A film carriage rides up and down a mast, and this upright links its shelf and top arm to the lifting trolley. From the trolley's centre line (x left), the lower edge (z) and the trolley's mounting face (depth, rearward), four M8 bolts enter the trolley at x ±26, z 175 and 425. A 10 mm shelf is welded on at the bottom and carries a 20 kg reel at x 70, depth 217. A 12 mm arm, welded on at z 580, holds the tops of two film rollers at x -80 and -155. The film pulls sideways with up to 120 N. A 14 mm cable grommet sits at x -25, z 120. One is needed for each of 300 machines a year, used in dry warehouses.

The reel hangs well behind the bolts: 196 N at about 214 mm bends the upright with 42 N m between the shelf and the lower bolts. A flat 3 mm sheet would reach 90 MPa, and flex enough to tilt the reel.

So I fold a 34 mm flange rearward along each side. The section's second moment rises from about 700 to 60,000 mm⁴, and the stress at the flanges' edges falls to some 21 MPa. The lifted weight stays low.

The channel is 312 mm wide, from x -200 to 112, so it spans both rollers and the reel's axis. The shelf fits between the flanges and can be welded to three sides. The height of 580 mm lets the top arm rest on the upper edge.

S235 sheet is laser-cut with all its holes, then bent at a 3 mm radius. Its edges are broken by hand, since people reach in here to thread the film.

The part in build123d (millimetres):

```python
"""Carriage back. x and z are the brief's; the trolley's mounting face lies at y = 393, and +y is rearward."""

from build123d import *

GROMMET_D = 14
CARRIAGE_BOLTS = [(x, z) for x in (-26, 26) for z in (175, 425)]
BACK_X = (-200, 112)
BACK_Y = 393
BACK_T = 3
BACK_FLANGE = 34
BACK_H = 580
TRIP_WAY = (-25, 120)
CLEAR = {3: 3.4, 4: 4.5, 5: 5.5, 6: 6.6, 8: 9, 10: 11, 12: 13.5, 14: 15.5, 16: 17}  # clearance holes


def bores(d, depth, places):
    """Round holes in the open part, each from its place along that place's -z."""
    with Locations(*places):
        Cylinder(d / 2, depth, align=(Align.CENTER, Align.CENTER, Align.MAX), mode=Mode.SUBTRACT)


def aim(x, y, z, way=(0, 0, 1)):
    """A place whose z axis points that way."""
    return Plane((x, y, z), x_dir=(0, 1, 0) if abs(way[0]) > 0.9 else Vector(1, 0, 0) - Vector(way) * way[0], z_dir=way).location


def folded(line, thick, radius):
    """The section of a sheet that is bent along this centre line, with that inside radius."""
    points = [Vector(p) for p in line]
    ways = [(b - a).normalized() for a, b in zip(points, points[1:])]
    lefts = [Vector(-w.Y, w.X) for w in ways]
    mitres = [lefts[0], *((a + b) / (1 + a.dot(b)) for a, b in zip(lefts, lefts[1:])), lefts[-1]]
    skins = {s: [p + m * (s * thick / 2) for p, m in zip(points, mitres)] for s in (-1, 1)}
    face = Face(Wire.make_polygon(skins[-1] + skins[1][::-1]))
    for k in range(1, len(points) - 1):
        for s in (-1, 1):
            inside = ways[k - 1].cross(ways[k]).Z * s > 0
            face = face.fillet_2d(radius if inside else radius + thick, [face.vertices().sort_by_distance(skins[s][k])[0]])
    return face


(x0, x1), half = BACK_X, BACK_T / 2
with BuildPart() as back:
    with BuildSketch():
        add(folded([(x0 + half, BACK_Y + BACK_FLANGE), (x0 + half, BACK_Y + half), (x1 - half, BACK_Y + half), (x1 - half, BACK_Y + BACK_FLANGE)], BACK_T, 3))
    extrude(amount=BACK_H, dir=(0, 0, 1))
    bores(CLEAR[8], BACK_T, [aim(x, BACK_Y + BACK_T, z, (0, 1, 0)) for x, z in CARRIAGE_BOLTS])
    bores(GROMMET_D, BACK_T, [aim(TRIP_WAY[0], BACK_Y + BACK_T, TRIP_WAY[1], (0, 1, 0))])

result = back.part
```
